Under each of the portal's two posts a star knob turns on a fixed, upright M8 rod, and so lifts or lowers the post. Two of these parts, one above the knob and one below, tie it to the post. That makes 80 a year.

Take the centre of the post's foot as datum. The post is 40 mm square and has an M8 thread there. One M8 screw holds the upper part, a 26 mm sleeve, 15 mm across, and the lower part against the foot. The rod stands 30 mm to the side. The knob is 25 mm high and bears on a face 18 mm across. Worst load: the 13 kg portal and a person's 150 N, all on one knob. Compost and splashes reach it.

Two holes, 30 mm apart, are all that the neighbours need, so the part is a flat link with round ends. Upper and lower are alike, and there is no wrong way up.

The width of 24 mm gives the knob's 18 mm face a full seat. Both holes are 9 mm: one for the screw, the other to let the rod pass without touching.

The load is 13 × 9.81 + 150 = 278 N, 30 mm from the screw. I check the section through the screw's hole and ignore the help of the post's foot: 278 × 30 / (15 × 8² / 6) = 52 MPa. That suits 8 mm of 6061-T6, which needs no coating here. It is laser-cut and tumbled, so that hands at the knob meet no sharp edge.

The part in CadQuery (millimetres):

```python
"""Lift plate. The origin is the middle of the screw's hole on the plate's underside: for the upper plate, 8 mm below the centre of the post's foot. It reaches along -x to the lift rod."""

import cadquery as cq

CLEAR = {3: 3.4, 4: 4.5, 5: 5.5, 6: 6.6, 8: 9, 10: 11}
FRAME_X = 214
PROFILE = 40
POST_X = 262
MOUNT_T = 8
SPACER_T = POST_X - PROFILE / 2 - FRAME_X - MOUNT_T
LIFT_X = FRAME_X + MOUNT_T + SPACER_T / 2
LIFT_PLATE_W = 24
LIFT_PLATE_T = 8

result = (
    cq.Workplane("XY")
    .pushPoints([((LIFT_X - POST_X) / 2, 0)])
    .slot2D(POST_X - LIFT_X + LIFT_PLATE_W, LIFT_PLATE_W)
    .extrude(LIFT_PLATE_T)
    .cut(
        cq.Workplane("XY")
        .pushPoints([(0, 0), (LIFT_X - POST_X, 0)])
        .circle(CLEAR[8] / 2)
        .extrude(LIFT_PLATE_T)
    )
)
```
